- Encloses a servo motor's holding brake; carries the brake, the encoder and the brake's receptacle.
- Datum: centre of the front joint, z rearward, y up, angles from x.
- Front neighbour: spigot 165 mm, 4.5 long; tapped M8 on a 185 circle at 30, 120, 210 and 300°. Between them, at 60, 150, 240 and 330°, M8 heads 13 across stand out 10.
- Brake: 156 mm across, back at z = 35, tapped M8 on a 138 circle at 30, 150 and 270°; up to 68 N m. Grooves in its back hold a 9 x 1.5 mm O-ring round each of the six screw holes through the rear wall, three for the brake and three for the encoder.
- Encoder: 72 mm socket, joint at z = 42, M4 screws on a 96 circle at 11, 131 and 251°. A 14 mm coupling passes through.
- Receptacle: faces up at x = 43.5, z = 22; flange 23.5 square, M3 holes 17.5 apart.
- M12 heads must pass the corners, on a 200 circle at 45°.
- IP67, about 95 °C; 6,000 a year.

The piece needs thick screw corners, a thin body and tight bores, at a volume too low for a large pressure die. I gravity-cast it in A356 and turn it from both sides. The outline is a cross with arms 112 mm wide, so the M12 heads pass its recessed corners.

The rear wall is 7 mm. It is cast solid under a central riser, with a cone of stock that feeds the corners and is turned off. A 30 mm hole then passes the coupling. A 156 mm recess centres the brake, and a 72 mm register with an O-ring groove centres the encoder.

The rear M8 screws sit in notches at z = 31, so a 50 mm screw with its 2 mm lock washer has 17 mm left for the thread. Front pockets take the neighbour's screw heads. The pocket at 60° lies beside the receptacle, so a low pad at 88.8 mm covers it with about 1 mm of metal. The receptacle gets its own milled pad at 89.5 mm.

CAD program (FreeCAD, mm):

```python
"""Brake housing."""

from math import cos, radians, sin, sqrt, tan
import FreeCAD as App
import Part
from FreeCAD import Vector

SKIN = 1
DRAFT, CORE_DRAFT, SHUT_OFF = 1, 2, 3
LEAD = 0.5  # lead-in chamfers
FRAME_REACH = 107
SPIGOT_L, SPIGOT_PLAY, SPIGOT_EDGE, SOCKET_L, SOCKET_LEAD = 4.5, 0.02, 0.3, 4.7, 1.3
GLAND_DEPTH = 1.2
GLAND_W = 2
GLAND_AT = 1.6
PITCH = {2: 0.4, 2.5: 0.45, 3: 0.5, 4: 0.7, 5: 0.8, 6: 1, 8: 1.25}
CLEAR = {2: 2.4, 2.5: 2.9, 3: 3.4, 4: 4.5, 5: 5.5, 6: 6.6, 8: 9}
SIDE = 176
ARM = 112
ARM_R = 2
RECESS_R = 17
HALF = SIDE / 2
TIE_PCD = 185
FLANGE_TIES, BRACKET_TIES = (30, 120, 210, 300), (60, 150, 240, 330)
TIE_CORE_D = 7.5
PIN_DRAFT = 1.5
REAR_SPIGOT_D = 165
CASE_L, CASE_SEAT, NOTCH_R, HEAD_ROOM_R, HEAD_ROOM_L, COVERED_ROOM_R, COVERED_ROOM_L = 42, 31, 9.5, 8, 12, 7.6, 10.7
CASE_WALL, CASE_HOLE = 7, 30
FEED_PAD_D, FEED_PAD_H = 156, 4  # a cone of stock on the rear wall feeds the corners and is turned off
PLUG_CORE_D, PLUG_CORE_FLOOR = 12, 75  # a side core hollows the corner under the receptacle
BRAKE_PCD, BRAKE_ANGLES = 138, (30, 150, 270)
BRAKE_PLUG_Z, BRAKE_PLUG_SIDE, PLUG_PAD, PLUG_PAD_H = 22, 43.5, 26.5, 89.5
LOW_PAD_FROM, LOW_PAD_L, LOW_PAD_H, PAD_R = 20, 11, 88.8, 2.5
MAGNET_BODY_D = 156
SMALL_HOLES = 17.5
SMALL_HOLE = 14
SMALL_THREAD = 4.8
PLUG_SHAFT = 28
ENCODER_PCD = 96
ENCODER_ANGLES = (11, 131, 251)
REGISTER_D = 72
CASE_FLOOR = CASE_L - CASE_WALL


def turned_by(x, y, angle):
    a = radians(angle)
    return x * cos(a) - y * sin(a), x * sin(a) + y * cos(a)


def on_circle(pcd, angles):
    return [turned_by(pcd / 2, 0, a) for a in angles]


def corners(along_x, along_y, x=0, y=0):
    return [(x + i * along_x / 2, y + j * along_y / 2) for i, j in ((1, 1), (-1, 1), (-1, -1), (1, -1))]


def lean(depth, angle=CORE_DRAFT):
    return depth * tan(radians(angle))


def spigot(d, face, way, inside_d, reach, length=SPIGOT_L):
    """Contour of a spigot that stands out of a joint face, and of that face."""
    r, tip = (d - SPIGOT_PLAY) / 2, face + way * length
    return [(inside_d / 2 - 1, tip), (r - SPIGOT_EDGE, tip), (r, tip - way * SPIGOT_EDGE), (r, face), (reach, face)]


def socket(d, face, way):
    """Contour of the mouth that takes a spigot, with a lead-in of 21 degrees for its O-ring."""
    return [(d / 2 + LEAD, face), (d / 2, face + way * SOCKET_LEAD), (d / 2, face + way * SOCKET_L)]


CASE_BORE = [*socket(REAR_SPIGOT_D, 0, 1), (REAR_SPIGOT_D / 2 - 1.5, SOCKET_L + 1.5)]
CASE_BRAKE_SEAT = [(MAGNET_BODY_D / 2 + 1, CASE_FLOOR - 4.5), (MAGNET_BODY_D / 2, CASE_FLOOR - 3.5), (MAGNET_BODY_D / 2, CASE_FLOOR), (CASE_HOLE / 2 - 1, CASE_FLOOR)]
CASE_PASSAGE = [(CASE_HOLE / 2, CASE_FLOOR - SKIN), (CASE_HOLE / 2, CASE_L + SPIGOT_L + 2 * SKIN)]
CASE_REAR = spigot(REGISTER_D, CASE_L, 1, CASE_HOLE, FRAME_REACH)


def revolved(points):
    """A section turned about Z."""
    section = Part.makePolygon([Vector(x, 0, z) for x, z in [*points, points[0]]])
    return Part.Face(section).revolve(Vector(0, 0, 0), Vector(0, 0, 1), 360)


def turn_off(shape, contour, way):
    """Takes away what lies beyond an outside contour, toward +Z (way 1) or -Z (way -1)."""
    clear = contour[0][1] + 2 * way
    return shape.cut(revolved([*contour, (contour[-1][0], clear), (contour[0][0], clear)]))


def bore_out(shape, contour, way):
    """Takes away what lies inside a contour that opens toward +Z (way 1) or -Z (way -1)."""
    clear = contour[0][1] + way
    return shape.cut(revolved([*contour, (0, contour[-1][1]), (0, clear), (contour[0][0], clear)]))


def groove(shape, outside, inside, start, width):
    return shape.cut(revolved([(inside / 2, start), (outside / 2, start), (outside / 2, start + width), (inside / 2, start + width)]))


def gland(shape, d, face, way):
    """The groove of a spigot's O-ring."""
    return groove(shape, d + 1, d - 2 * GLAND_DEPTH, face + way * GLAND_AT - GLAND_W / 2, GLAND_W)


def outline_wire(outline, z, inset=0):
    """A right-angled outline, given counterclockwise as (x, y, corner radius), drawn at z and moved inward."""
    bends = []
    for k, (x, y, r) in enumerate(outline):
        before, after = outline[k - 1], outline[(k + 1) % len(outline)]
        corner = Vector(x, y, z)
        back = (Vector(before[0], before[1], z) - corner).normalize()
        on = (Vector(after[0], after[1], z) - corner).normalize()
        side = 1 if on.cross(back).z > 0 else -1  # -1 at a recess
        corner = corner + (back + on) * (side * inset)
        if r:
            r -= side * inset
        bends.append((corner + back * r, corner + (back + on) * (r * (1 - sqrt(0.5))), corner + on * r, r))
    edges = []
    for k, (start, middle, end, r) in enumerate(bends):
        edges.append(Part.LineSegment(bends[k - 1][2], start).toShape())
        if r:
            edges.append(Part.Arc(start, middle, end).toShape())
    return Part.Wire(edges)


def drafted(outline, start, end, angle=DRAFT):
    """An outline at the height start, narrowing toward the height end."""
    inset = lean(abs(end - start), angle)
    return Part.makeLoft([outline_wire(outline, start), outline_wire(outline, end, inset)], True, True)


def pins(places, d, start, end, angle=CORE_DRAFT):
    """Cored holes or bosses, d across at the height start and narrowing toward end."""
    length = abs(end - start)
    way = Vector(0, 0, 1 if end > start else -1)
    return [Part.makeCone(d / 2, d / 2 - lean(length, angle), length, Vector(x, y, start), way) for x, y in places]


def tie_cores(angles, front, rear):
    """Holes for frame screws, cored by a pin of each half of the die."""
    cores = []
    for face in (front, rear):
        cores += pins(on_circle(TIE_PCD, angles), TIE_CORE_D, face, (front + rear) / 2, PIN_DRAFT)
    return cores


def drill(shape, places, way, d, depth):
    """Holes that go down from a face."""
    return shape.cut([Part.makeCylinder(d / 2, depth, place, way) for place in places])


def tap_drill_depth(size, depth):
    return depth + 2 * PITCH[size]


def tap(shape, places, way, size, depth):
    """Blind tapped holes, with the tap drill's run-out."""
    shape = drill(shape, places, way, size, depth)
    return drill(shape, places, way, size - PITCH[size], tap_drill_depth(size, depth))


def rear_face(z, places):
    return [Vector(x, y, z) for x, y in places]


def top_face(height, places):
    """Places on the connectors' side; their x runs along the motor and their y across."""
    return [Vector(y, height, x) for x, y in places]


def cross_outline():
    quarter = [(HALF, ARM / 2, ARM_R), (ARM / 2, ARM / 2, RECESS_R), (ARM / 2, HALF, ARM_R)]
    return [(*turned_by(x, y, angle), r) for angle in (0, 90, 180, 270) for x, y, r in quarter]


def corner_notches(angles, radius):
    """Room for screw heads, open to both sides of an arm's corner."""
    size = 4 * radius
    return [
        [(i, j, radius) for i, j in corners(size, size, x + radius * x / abs(x), y + radius * y / abs(y))]
        for x, y in on_circle(TIE_PCD, angles)
    ]


def head_rooms():
    """Room for the heads of the bracket screws; the one beside the brake receptacle is covered."""
    rooms = [drafted(notch, -SKIN, HEAD_ROOM_L, SHUT_OFF) for notch in corner_notches(BRACKET_TIES[1:], HEAD_ROOM_R)]
    return rooms + pins(on_circle(TIE_PCD, BRACKET_TIES[:1]), 2 * COVERED_ROOM_R, -SKIN, COVERED_ROOM_L)


def case_pad(width, middle, top, end):
    """A raised pad that runs back from the brake housing's joint face and ends in round corners."""
    pad = drafted([(x, y, 0) for x, y in corners(width, 7, middle, top - 7 / 2)], -SKIN, end)
    ends = [e for e in pad.Edges if e.BoundBox.ZMin > end - 0.01 and e.BoundBox.XLength < 0.01]
    return pad.makeFillet(PAD_R, ends)


def plug_core():
    """The die's side core, where the way for the brake leads is drilled."""
    tip = PLUG_CORE_D / 2 - lean(PLUG_PAD_H - PLUG_CORE_FLOOR)
    return Part.makeCone(tip, tip + lean(HALF), HALF, Vector(BRAKE_PLUG_SIDE, PLUG_CORE_FLOOR, BRAKE_PLUG_Z), Vector(0, 1, 0))


def brake_housing_casting():
    room, floor, tip = REAR_SPIGOT_D / 2 - SKIN, CASE_FLOOR - SKIN, CASE_L + SPIGOT_L + SKIN
    seat, register = MAGNET_BODY_D / 2 - SKIN, REGISTER_D / 2 + SKIN
    pad_from, pad_top = BRAKE_PLUG_SIDE - PLUG_PAD / 2, PLUG_PAD_H + SKIN + 0.7
    casting = drafted(cross_outline(), -SKIN, CASE_L + SKIN)
    # pads for the receptacle and over the covered bracket screw
    casting = casting.fuse(case_pad(PLUG_PAD, BRAKE_PLUG_SIDE, pad_top, BRAKE_PLUG_Z + PLUG_PAD / 2))
    casting = casting.fuse(case_pad(2 * (pad_from - LOW_PAD_FROM), pad_from, LOW_PAD_H + SKIN, LOW_PAD_L))
    casting = casting.fuse(revolved([(0, CASE_L + SKIN), (FEED_PAD_D / 2, CASE_L + SKIN), (register + 0.2, CASE_L + SKIN + FEED_PAD_H), (register, tip), (0, tip)]))  # solid under the riser
    casting = casting.removeSplitter()

    wall = room - lean(CASE_FLOOR - 4)
    hollow = revolved([(0, -SKIN), (room, -SKIN), (wall, CASE_FLOOR - 4), (seat, CASE_FLOOR - 4), (seat - 0.3, floor), (0, floor)])
    rim = [e for e in hollow.Edges if isinstance(e.Curve, Part.Circle) and abs(e.Curve.Radius - wall) < 1e-4]
    casting = casting.cut(hollow.makeFillet(1, rim))
    casting = casting.cut([drafted(notch, CASE_L + SKIN, CASE_SEAT, CORE_DRAFT) for notch in corner_notches(FLANGE_TIES, NOTCH_R)])
    casting = casting.cut(head_rooms())
    casting = casting.cut(plug_core())
    return casting.cut(tie_cores(FLANGE_TIES, -SKIN, CASE_SEAT))


FORWARD, INWARD = Vector(0, 0, -1), Vector(0, -1, 0)

case = brake_housing_casting()
case = case.cut(Part.makeBox(2 * SIDE, 2 * SIDE, 10, Vector(-SIDE, -SIDE, -10)))
case = turn_off(case, CASE_REAR, 1)
case = gland(case, REGISTER_D, CASE_L, 1)
case = bore_out(case, CASE_BORE, -1)
case = bore_out(case, CASE_BRAKE_SEAT, -1)
case = bore_out(case, CASE_PASSAGE, -1)
case = case.cut(Part.makeBox(2 * SIDE, 10, 2 * SIDE, Vector(-SIDE, PLUG_PAD_H, -SIDE)))
low = Part.makeBox(60, 2, 2 * LOW_PAD_L + 2, Vector(BRAKE_PLUG_SIDE - 30, LOW_PAD_H, -LOW_PAD_L - 1))
plug = Part.makeBox(PLUG_PAD, 2, PLUG_PAD, Vector(BRAKE_PLUG_SIDE - PLUG_PAD / 2, LOW_PAD_H, BRAKE_PLUG_Z - PLUG_PAD / 2))
case = case.cut(low.cut(plug)).removeSplitter()
case = drill(case, rear_face(CASE_SEAT, on_circle(TIE_PCD, FLANGE_TIES)), FORWARD, CLEAR[8], CASE_SEAT)
case = drill(case, rear_face(CASE_L, on_circle(BRAKE_PCD, BRAKE_ANGLES)), FORWARD, CLEAR[8], CASE_WALL)
case = drill(case, rear_face(CASE_L, on_circle(ENCODER_PCD, ENCODER_ANGLES)), FORWARD, 4, CASE_WALL)  # M4
case = drill(case, top_face(PLUG_PAD_H, [(BRAKE_PLUG_Z, BRAKE_PLUG_SIDE)]), INWARD, SMALL_HOLE, PLUG_SHAFT)
case = tap(case, top_face(PLUG_PAD_H, corners(SMALL_HOLES, SMALL_HOLES, BRAKE_PLUG_Z, BRAKE_PLUG_SIDE)), INWARD, 3, SMALL_THREAD)

result = case.removeSplitter()
Part.show(result)
```
